- Bolts a pallet changer to a machine bed, one plate on each side, after both stand levelled.
- Datum: the middle of the 20 gap between them.
- Their inner faces are flush. The bed has M12 threads at +50 and +110, the changer at -50 and -110, all at one height.
- In the gap stands a thin guard plate. Its slot is 73 high, centred on the bolts, and reaches 13.5 out from the faces.
- On each side a pallet chain draws bed and changer together with up to 8.3 kN.
- Weight is carried by the jacks, not here.
- 200 a year.

This is a flat strap in S235, laser-cut and powder-coated but for its clamped faces, 280 long, 70 high and 12 thick. It passes the guard's slot with 1.5 above, below and in front.

At a bolt hole the section is (70 - 13.5) x 12 = 678 mm², so 8.3 kN gives only 12 MPa. The thickness is there to keep the strap stiff under the bolt heads and across the open gap.

Two bolts on each side hold by friction. At 30 kN each and a coefficient of 0.15 they carry 9 kN.

The four holes are 13.5 in diameter. This leaves 0.75 mm all round, so bed and changer can be levelled first and joined without forcing either. The end holes sit 30 mm from the ends.

CAD program (build123d, mm):

```python
"""Tie plate."""

from build123d import *

PX = (1, 0, 0)
PY = (0, 1, 0)
UP = (0, 0, 1)
CUT = Mode.SUBTRACT
CLEAR = {3: 3.4, 4: 4.5, 5: 5.5, 6: 6.6, 8: 9, 10: 11, 12: 13.5, 14: 15.5, 16: 17.5, 24: 26}  # ISO 273 medium


def about(middle, size):
    return middle - size / 2, middle + size / 2


def across(axis, at):
    return {"X": Plane.YZ.offset(at), "Y": Plane.XZ.offset(-at), "Z": Plane.XY.offset(at)}[axis]


def push(sketch, axis, span, mode):
    extrude(sketch, amount=max(span) - min(span), dir={"X": PX, "Y": PY, "Z": UP}[axis], mode=mode)


def rounds(axis, span, diameter, places=((0, 0),), mode=Mode.ADD):
    with BuildSketch(across(axis, min(span)), mode=Mode.PRIVATE) as section:
        with Locations(*places):
            Circle(diameter / 2)
    push(section.sketch, axis, span, mode)


def holes(axis, span, diameter, places=((0, 0),)):
    rounds(axis, span, diameter, places, CUT)


def pads(axis, span, size, radius=0, places=((0, 0),), mode=Mode.ADD):
    with BuildSketch(across(axis, min(span)), mode=Mode.PRIVATE) as section:
        with Locations(*places):
            RectangleRounded(*size, radius) if radius else Rectangle(*size)
    push(section.sketch, axis, span, mode)


TIE_HOLES = (-110, -50, 50, 110)
TIE_PLATE = (280, 70)
TIE_PLATE_T = 12

with BuildPart() as plate:
    pads("Y", about(0, TIE_PLATE_T), TIE_PLATE, 8)
    holes("Y", about(0, TIE_PLATE_T), CLEAR[12], [(x, 0) for x in TIE_HOLES])

result = plate.part
```
